A robot's touch bumper rides on two of these sliding rods. From the inner face of a 4 mm steel sheet, each rod passes a slot 10 mm wide and 8.3 high, then a 20 mm plastic guide. The guide's last 6 mm have an 8.3 mm bore; before that it is opened to 10 mm, and over its first 4 mm to 13 mm. The bumper's seat is 44.5 mm from that inner face and is fixed by an M4 screw that enters 7 mm.

A spring of 9.4 mm inside diameter pushes the rod outward with 4 N. It bears on the guide and, 17.5 mm further out, on a size 7 DIN 6799 clip. The rod travels 5 mm inward, must stop at the sheet on its way out, and must not turn while the screw is tightened, wherever it stands in its travel. Wet floors are mopped nearby. Yearly need: 6,000.

A head, a square neck and a round shank are the shape of a carriage bolt, and that is made by cold heading. It forms head and neck on stainless wire, which stands the damp.

The 13 mm head can't pass the 10 × 8.3 mm slot, so it ends the outward travel. The neck is 8 mm square, with its corners rounded to 10.8 mm. In a slot 8.3 mm high it can't turn. It is 6.5 mm long: pushed in by 5 mm, it still has 1.5 mm in the slot. At rest its front 2.5 mm stand in the guide's opened mouth.

The shank is 7.9 mm, which leaves 0.4 mm in the bore, so a bumper struck at one end doesn't jam it. The clip's groove is rolled 41.5 mm from the head. It is 0.94 mm wide. The clip itself is 0.9 mm thick and couldn't be relied on to go into a groove of just that width; the other 0.04 mm lets it in. The tip is drilled and tapped M4, 9 mm deep, for the 7 mm of screw.

CAD program (CadQuery, mm):

```python
"""Bumper rod."""

import cadquery as cq

BRIDGE_Y = 170
BRIDGE_HALF = 51.5
BRIDGE_T = 4
LEG_Y = BRIDGE_Y + BRIDGE_HALF
ROD_D = 8
ROD_END_Y = 262
ROD_HEAD = 13
ROD_NECK_L = 6.5
ROD_NECK_D = 10.8
ROD_GROOVE, ROD_CLIP_Y = (7, 0.94), ROD_END_Y - 3  # for DIN 6799 size 7, 0.9 thick, which keeps the spring on


def turned(profile):
    """A round piece about z from its half section (r, z)."""
    return cq.Workplane("XZ").polyline(profile).close().revolve(360, (0, 0, 0), (0, 1, 0))


PITCH = {2: 0.4, 3: 0.5, 4: 0.7, 5: 0.8, 6: 1, 8: 1.25}  # metric coarse


def blind_tapped(d, depth, top):
    """The room that a blind tapped hole takes, down from z = top, with the drill's cone at its end."""
    core, drilled = (d - PITCH[d]) / 2, depth + 3
    return turned([(0, top), (d / 2, top), (d / 2, top - depth), (core, top - depth),
                   (core, top - drilled), (0, top - drilled - 0.6 * core)])


ROD_L, ROD_R, ROD_GROOVE_Z = ROD_END_Y - LEG_Y + BRIDGE_T, ROD_D / 2 - 0.05, ROD_CLIP_Y - LEG_Y + BRIDGE_T
BUMPER_ROD = [(0, ROD_L), (ROD_R - 0.4, ROD_L), (ROD_R, ROD_L - 0.4), (ROD_R, ROD_NECK_L), (ROD_NECK_D / 2, ROD_NECK_L), (ROD_NECK_D / 2, 0),
              (ROD_HEAD / 2, 0), (ROD_HEAD / 2, -3), (0, -3)]


def headed_rod():
    flats = cq.Workplane("XY").circle(ROD_HEAD).rect(ROD_D, ROD_D).extrude(ROD_NECK_L)
    return turned(BUMPER_ROD).cut(flats)


groove_d, groove_w = ROD_GROOVE
groove = (
    cq.Workplane("XY")
    .workplane(offset=ROD_GROOVE_Z)
    .circle(ROD_HEAD / 2)
    .circle(groove_d / 2)
    .extrude(groove_w)
)

result = headed_rod().cut(groove).cut(blind_tapped(4, 9, ROD_L))
```
